- A housing for a small rubber shuttle valve, standing between an oil line and a metering chamber. It brings line oil to the valve and returns what passes the valve to the chamber.
- Datum: the flat face that carries the line. Distances run towards the outlet.
- In that face: a 60° cone, Ø5.1 narrowing to a Ø3.2 hole, which meets the line 2.5 behind the face. Seal: 3x1 O-ring.
- Chamber passages open in the face from 3.1 either side of the axis.
- Room round the part: Ø9.4 at the face, widening outwards.
- Outlet fitting: Ø8.8 shoulder at 9.65, with a Ø7.1 pilot reaching back to 8.65. Outlet seat at 6.95.
- Valve: 4.2 long, travel 0.8; foot Ø4.8; lip Ø6.8, its edge 3.2 from the foot, to be pressed in by 0.3; stem Ø1.
- 30 bar pushes the part outwards with about 60 N.
- Yearly need: 100,000.

Valve length and travel put the inlet seat at 6.95 − 4.2 − 0.8 = 1.95 mm. The cup is 9.5 mm long and bears on the fitting's shoulder, which leaves 0.15 mm at its foot, so the fitting can seat fully. The O-ring, squeezed in the cone round a Ø3 spigot, fills that play and presses the cup outwards.

The Ø6.5 bore gives the lip its 0.3 mm of squeeze and stays unbroken for 1.6 mm beyond the lip at full travel. Only then does it widen to Ø7.2 for the pilot. A slot 2 mm wide and 1.4 deep crosses this wider rim, so its edges never touch the rubber, and the pilot doesn't close it.

Oil runs back outside the Ø8.8 wall. The foot tapers to Ø5.8 and leaves the passages open. The Ø1.6 feed hole has room round the stem.

Turned brass gives a flat seat and a smooth bore; the slot is milled and the edges tumbled.

CAD program (CadQuery, mm):

```python
"""Seat insert. A cup for the valve, with its foot at z = 0; oil leaves by the slot in the rim and runs back outside it."""

from math import radians, tan
import cadquery as cq

EDGE = 0.2
LEAD_IN = 30  # half angle of the cone that the valve's lip slides into
SEAT_RING = (3, 1)
CUP_D, CUP_L, CUP_BORE, CUP_FOOT_D, CUP_FLOOR = 8.8, 9.5, 6.5, 5.8, 1.8
CUP_MOUTH_D, CUP_MOUTH_L, CUP_SLOT_W, CUP_SLOT_L = 7.2, 1.5, 2, 1.4  # wider than the lip, which so never meets the slot's edges
SPIGOT_L, SPIGOT_LEAD, FEED_D = 2.6, 0.4, 1.6
SLOPE = tan(radians(LEAD_IN))


def lead(wide, narrow):
    """Length of a lead-in cone between two diameters."""
    return (wide - narrow) / 2 / SLOPE


def turned(outline):
    """The solid of an outline of (diameter, z), turned about z."""
    return cq.Workplane("XZ").polyline([(d / 2, z) for d, z in outline]).close().revolve(360, (0, 0, 0), (0, 1, 0))


def cup_hollow():
    """Outline of the cup's inside, from its rim: mouth, lead-in, and the unbroken bore that the lip runs in."""
    cone = CUP_L - CUP_MOUTH_L
    return [(CUP_MOUTH_D, CUP_L), (CUP_MOUTH_D, cone), (CUP_BORE, cone - lead(CUP_MOUTH_D, CUP_BORE)), (CUP_BORE, CUP_FLOOR)]


cup = (
    turned([(0, -SPIGOT_L), (SEAT_RING[0] - 2 * EDGE, -SPIGOT_L), (SEAT_RING[0], SPIGOT_LEAD - SPIGOT_L), (SEAT_RING[0], 0), (CUP_FOOT_D, 0),
            (CUP_D, (CUP_D - CUP_FOOT_D) / 2), (CUP_D, CUP_L), *cup_hollow(), (0, CUP_FLOOR)])
    .faces("<Z").workplane(origin=(0, 0, 0))
    .hole(FEED_D)
    .faces(">Z").workplane(origin=(0, 0, 0))
    .rect(2 * CUP_D, CUP_SLOT_W)
    .cutBlind(-CUP_SLOT_L)
)

result = cup
```
